A camera module clicks onto our robot with one hand, and a thumb releases it. This piece does the holding.

Origin: midway between the module's two studs, at the underside of the seat plate, with y toward the thumb.

- Studs at x ±18: heads 10 mm, necks 5 mm. The backs of the heads slope at 15 degrees, and their conical noses push the latch aside.
- It slides along y under the seat, in a gap 2.2 mm high. From closed it opens 3 mm toward -y.
- A spring of 5.5 mm outside and 3.9 mm inside diameter pushes it closed with 21 N, at x 0 from y -10.
- A round socket of 16 mm stands at x 0, y 13.
- The seat's screws lie on a 60 mm square.
- The module's base, 60 mm in radius, overhangs from 10 mm above the seat's underside.

It holds a 30 N module, also upside down, in rain and grit. 100 a year.

A 2.2 mm gap asks for flat sheet, so the latch is laser-cut from 2 mm stainless 420. The studs' wedges rub on its edges at every click, so it is hardened to 45 HRC. The tab is bent while the steel is soft.

A bar 50 mm wide catches both studs at once. Each notch has a radius of 5.7 mm and reaches 2 mm under the stud's head. It stops 0.5 mm short of the neck, and that reserve lets the spring take up wear. Opened by 3 mm, the edge clears the head by 1 mm.

A tongue 3 mm wide enters the spring and keeps it in line. On the thumb's side one arm, 10 mm wide, passes the socket, hollowed to clear it through the whole stroke. The arm reaches y 70, where a 10 mm tab stands up outside the module's base. Pushing the tab toward the module opens both studs.

CAD program (build123d, mm):

```python
"""Module latch. z starts at its own underside, 0.2 mm above the seat's when the studs pull it against the roof of its gap."""

from build123d import *

STUD_X = 18
STUD_D = 10
SOCKET_Y = 13
SOCKET_D = 16
LATCH_T = 2
LATCH_W = 50
LATCH_BACK = -10
LATCH_NOTCH, LATCH_BITE, LATCH_TRAVEL, LATCH_SPARE = 5.7, 2, 3, 0.5  # spare: how much further it can close, to take up tolerances and wear
LATCH_ARM, LATCH_TAB, LATCH_BEND = (9, 19, 70), 10, 3
LATCH_NOTCH_Y = LATCH_NOTCH + LATCH_BITE - STUD_D / 2


def latch_outline(reach):
    """The latch as cut, its arm reaching so far: a bar with a notch for each stud and a tongue for the spring."""
    left, right, _ = LATCH_ARM
    with BuildSketch() as latch:
        with Locations((0, LATCH_BACK)):
            RectangleRounded(LATCH_W, LATCH_NOTCH_Y - LATCH_BACK, 2, align=(Align.CENTER, Align.MIN))
            Rectangle(3, 5, align=(Align.CENTER, Align.MAX))
        Polygon((2, 0), (right, 0), (right, reach), (left, reach), (left, SOCKET_Y + 6), (2, SOCKET_Y), align=None)
        with Locations((STUD_X, LATCH_NOTCH_Y + 0.5), (-STUD_X, LATCH_NOTCH_Y + 0.5)):
            SlotCenterToCenter(1, 2 * LATCH_NOTCH, rotation=90, mode=Mode.SUBTRACT)
        with Locations((0, SOCKET_Y + (LATCH_TRAVEL - LATCH_SPARE) / 2)):
            SlotCenterToCenter(LATCH_TRAVEL + LATCH_SPARE, SOCKET_D + 1, rotation=90, mode=Mode.SUBTRACT)
    return latch.sketch


t, outer = LATCH_T, LATCH_BEND + LATCH_T
bend = LATCH_ARM[2] - outer
with BuildPart() as latch:
    extrude(latch_outline(bend), t)
    with BuildSketch(Plane.YZ.offset(LATCH_ARM[0])):  # the thumb tab
        with Locations((bend, outer)):
            Circle(outer)
            Circle(LATCH_BEND, mode=Mode.SUBTRACT)
            Rectangle(outer, outer, align=(Align.MIN, Align.MAX), mode=Mode.INTERSECT)
        with Locations((bend + LATCH_BEND, outer)):
            Rectangle(t, LATCH_TAB - outer, align=(Align.MIN, Align.MIN))
    extrude(amount=LATCH_ARM[1] - LATCH_ARM[0])

result = latch.part
```
